A gas cabinet's door is latched by a handle that turns 90° on its front. This part guides the handle's spindle through the door and holds the handle at either end of its turn.

Sizes are from the door's front face, on the spindle's axis.
- Door skin: 3 mm steel, pierced as needed.
- Spindle: stainless, 11.92 mm, greased. The handle's back turns 8.2 in front of the face, and the latch crank's front 14.2 behind it.
- Catch: the crank carries a sprung 4.5 mm ball, 14 from the axis and 1.5 proud. Seen from the front it stands 45° to the upper left when latched, and 45° to the lower left when free.
- Load: a hard twist of 8 N m on a jammed latch pushes the spindle sideways with 8/0.0141 = 570 N, 26.5 behind the face.
- No fixing may show outside.
- Indoors, handled daily; 200 a year.

The spindle is loaded well behind the door, so the length of its bearing matters most. I use all the room between handle and crank: 8 mm of plate and a 14 mm boss give a 12 mm bore 22 long. The jammed latch then presses on its rear end with 570 x 34.5/22 = 890 N, and a shorter bore would raise that.

Brass C360 runs well on a greased stainless spindle, so no separate bush is needed. The part is milled in one piece and chromed, with the bore plugged so that it stays bare brass.

The boss is 36 across because its end face also holds the catch. Two 90° cones, 4.5 wide and 14 from the axis, leave 1.75 mm of metal outside them. The ball sinks 1.3 mm into each.

Four M3 threads are cut from behind. Their core holes are 5.5 deep at full width, and the point of a 140° drill goes 0.45 further. The dished face is 6.5 thick there, so 0.55 mm stays closed and the 70 x 80 front shows no screws.

CAD program (build123d, mm):

```python
"""Handle plate."""

import math
from build123d import *

PITCH = {3: 0.5, 4: 0.7, 5: 0.8, 6: 1, 8: 1.25, 12: 1.75}
HANDLE_TURN = 90
ESCUTCHEON, ESCUTCHEON_RIM, ESCUTCHEON_DISH, ESCUTCHEON_BEVEL = (70, 80, 8), 5, 1.5, 1.5
ESCUTCHEON_SCREWS, ESCUTCHEON_THREAD, BOSS_D, BOSS_L = (52, 62), 4, 36, 14
WING_HUB = 18
SPINDLE_D = 12
DETENT_R = 14
DETENT_DEPTH = 2.25
MIDDLE = ((0, 0),)


def grid(dx, dy, nx=2, ny=2, at=(0, 0)):
    return [(at[0] + (i - (nx - 1) / 2) * dx, at[1] + (j - (ny - 1) / 2) * dy) for j in range(ny) for i in range(nx)]


def polar(r, *angles):
    return [(r * math.cos(math.radians(a)), r * math.sin(math.radians(a))) for a in angles]


def grown(size, by):
    return size[0] + 2 * by, size[1] + 2 * by


def pad(size, z0, z1, at=MIDDLE, r=0, on=Plane.XY, mode=Mode.ADD):
    with BuildSketch(on.offset(z0)) as outline:
        with Locations(*at):
            RectangleRounded(size[0], size[1], r) if r else Rectangle(size[0], size[1])
    extrude(outline.sketch, amount=z1 - z0, dir=on.z_dir, mode=mode)


def pocket(size, z0, z1, at=MIDDLE, r=0, on=Plane.XY):
    pad(size, z0, z1, at, r, on, Mode.SUBTRACT)


def boss(d, z0, z1, at=MIDDLE, on=Plane.XY, mode=Mode.ADD):
    with BuildSketch(on.offset(z0)) as outline:
        with Locations(*at):
            Circle(d / 2)
    extrude(outline.sketch, amount=z1 - z0, dir=on.z_dir, mode=mode)


def drill(d, z0, z1, at=MIDDLE, on=Plane.XY):
    boss(d, z0, z1, at, on, Mode.SUBTRACT)


def tap(d, face, depth, at=MIDDLE, on=Plane.XY):
    """A blind thread; its core hole runs three pitches further. A negative depth goes down."""
    drill(d, face, face + depth, at, on)
    drill(d - PITCH[d], face, face + depth + math.copysign(3 * PITCH[d], depth), at, on)


def revolved(points, mode=Mode.ADD, at=(0, 0)):
    """A closed outline of (radius, z) turned about an upright axis."""
    with BuildSketch(Plane((*at, 0), x_dir=(1, 0, 0), z_dir=(0, -1, 0))) as outline:
        Polygon(*points, align=None)
    revolve(outline.sketch, Axis((*at, 0), (0, 0, 1)), mode=mode)


def turned(z, *steps, mode=Mode.ADD):
    """Steps of (diameter, up to z), from z upward."""
    points = [(0, z)]
    for d, top in steps:
        points += [(d / 2, z), (d / 2, top)]
        z = top
    revolved([*points, (0, z)], mode)


def bevel(part, size, *circles):
    """Chamfers round edges, each given as (diameter, z)."""
    rims = part.edges().filter_by(GeomType.CIRCLE)
    chamfer([e for e in rims if any(math.dist((2 * e.radius, e.arc_center.Z), circle) < 0.001 for circle in circles)], size)


def top_edges(part):
    return part.faces().sort_by(Axis.Z)[-1].outer_wire().edges()


DETENTS = polar(DETENT_R, 180 - HANDLE_TURN / 2, 180 + HANDLE_TURN / 2)

with BuildPart() as plate:
    pad(ESCUTCHEON, 0, ESCUTCHEON[2], r=3)
    chamfer(top_edges(plate), ESCUTCHEON_BEVEL)
    pocket(grown(ESCUTCHEON, -ESCUTCHEON_RIM), ESCUTCHEON[2] - ESCUTCHEON_DISH, ESCUTCHEON[2], r=4)
    turned(-BOSS_L, (BOSS_D, 0), (WING_HUB, ESCUTCHEON[2]))
    drill(SPINDLE_D, -BOSS_L, ESCUTCHEON[2])
    bevel(plate, 0.5, (SPINDLE_D, ESCUTCHEON[2]))
    tap(3, 0, ESCUTCHEON_THREAD, grid(*ESCUTCHEON_SCREWS))
    with Locations(*[(x, y, -BOSS_L) for x, y in DETENTS]):
        Cone(DETENT_DEPTH, 0, DETENT_DEPTH, align=(Align.CENTER, Align.CENTER, Align.MIN), mode=Mode.SUBTRACT)  # detents: latched and free

result = plate.part
```
